In a toy walking robot, pairs of this small arm carry the ankle block out from the leg. Measured along the arm from its first joint, it takes a cross axle at 0, a round snap pin at 8 mm and another cross axle at 16 mm, all parallel. The axles are 4.75 mm over the tips with 1.85 mm arms and must not turn in it. The pin has a 4.85 mm shank with a springy friction band of 4.94 mm, 3 mm long, in its middle, a 5.8 mm collar 0.8 mm thick and a 5.5 mm lip, and either may meet either face. Two arms lie face to face in 8 mm, so each has 4 mm along the joints. A cross beam of the rolling foot passes 20.1 mm from the first joint. The worst load on a pair is 7.5 N, across the arms and in their plane, and acts 12 mm beyond the 16 mm joint. A child pushes it together by hand, and we need 400,000 a year.

Two keyed joints and a round one in 4 mm of room suggest one flat moulding. I make it in ABS, 3.9 mm thick, which leaves 0.1 mm to its neighbour.

The ends are rounded at 3.85 mm about the outer holes, so the arm reaches 19.85 mm and clears the foot's beam by 0.25 mm. The middle hole is 4.9 mm with a 6.0 × 0.9 mm recess in both faces, so collar or lip fits on either side and the arm can't be built in the wrong way round. A 2.1 mm land is left for the lip to catch.

The cross holes grip by two tips at 4.72 mm and are clear elsewhere, and their mouths flare by 10° to lead the axle in.

The load bends the middle hole's section with 7.5 × 20 = 150 N·mm. At about 95 mm⁴ that is 6 MPa, even if one arm takes it all. The mould parts at mid-thickness, with 0.6° of draft each way.

CAD program (build123d, mm):

```python
"""Thin beam."""

import math
from functools import cache
from build123d import *

PITCH = 8
GAP = 0.2  # between neighbours
MODULE = PITCH - GAP
HALF = MODULE / 2
BEAM_R = 3.85  # over the common brick system's 3.7, so that the rim beside a recess fills
HOLE_D = 4.9
RECESS_D = 6.0  # takes this pin's collar of 5.8, and the brick system's of 5.9
RECESS_DEPTH = 0.9
DRAFT = 0.6
LEAN = math.tan(math.radians(DRAFT))
POCKET = ((0.25, 1.0), (1.25, 2.8))  # a quarter of the coring between two holes
POCKET_DEPTH = 2.4
CROSS_D = 4.8  # over the tips of a cross hole
CROSS_GRIP = 4.72  # over the two tips that alone grip the axle, so that the hub springs and a finger pushes it on
CROSS_ARM = 1.88
CROSS_FLARE = 10  # degrees, at the mouths of a cross hole in a beam
CUT = Mode.SUBTRACT


def polar(radius, degrees):
    return Vector(radius * math.cos(math.radians(degrees)), radius * math.sin(math.radians(degrees)))


@cache
def pin_hole(length=MODULE):
    """A pin hole along z, with a recess at each end for a pin's collar or lip."""
    step = length / 2 - RECESS_DEPTH
    upper = [(HOLE_D / 2, step), (RECESS_D / 2 - 2 * LEAN, step), (RECESS_D / 2, length / 2), (0, length / 2)]
    with BuildPart() as hole:
        with BuildSketch(Plane.XZ):
            Polygon(*upper, *[(r, -z) for r, z in reversed(upper)], align=None)
        revolve(axis=Axis.Z)
    return hole.part


@cache
def cross_section(tips=CROSS_D, arm=CROSS_ARM, grip=CROSS_GRIP):
    with BuildSketch() as cross:
        Rectangle(PITCH, arm)
        Circle(grip / 2, mode=Mode.INTERSECT)
        Rectangle(arm, PITCH)
        Circle(tips / 2, mode=Mode.INTERSECT)
    return cross.sketch


@cache
def flared_cross_hole(length=MODULE):
    """A cross hole along z with a lead-in at both mouths, where the two halves of a mould form it."""
    with BuildPart() as hole:
        extrude(cross_section(), amount=length / 2 - RECESS_DEPTH)
        extrude(hole.faces().sort_by(Axis.Z)[-1], amount=RECESS_DEPTH, taper=-CROSS_FLARE)
        mirror(about=Plane.XY)
    return hole.part


@cache
def coring():
    """The pockets between two holes, on the face at z = HALF."""
    (waist, inner), (wide, outer) = POCKET
    with BuildPart() as pockets:
        with BuildSketch(Plane.XY.offset(HALF)):
            with PolarLocations(0, 2):
                Polygon((-waist, inner), (waist, inner), (wide, outer), (-wide, outer), align=None)
        extrude(amount=-POCKET_DEPTH, taper=2 * DRAFT)
    return pockets.part


runs = [(2, 0)]
crosses = [0, 2]
thick = HALF

holes, legs, between = [Vector()], [], []
for steps, direction in runs:
    legs.append((Location(holes[-1] + polar(steps * PITCH / 2, direction), direction), steps * PITCH))
    for _ in range(steps):
        between.append(Location(holes[-1] + polar(PITCH / 2, direction), direction))
        holes.append(holes[-1] + polar(PITCH, direction))
with BuildPart() as part:
    with BuildSketch():
        for middle, length in legs:
            with Locations(middle):
                SlotCenterToCenter(length, 2 * BEAM_R)
    extrude(amount=thick / 2, both=True, taper=DRAFT)
    with Locations(*[at for k, at in enumerate(holes) if k not in crosses]):
        add(pin_hole(thick), mode=CUT)
    for k in crosses:
        with Locations(Location(holes[k], runs[-1][1] if k else 0)):
            add(flared_cross_hole(thick), mode=CUT)
    if thick == MODULE:
        with Locations(*between), Locations(Rot(0, 0, 0), Rot(180, 0, 0)):
            add(coring(), mode=CUT)

result = part.part
```
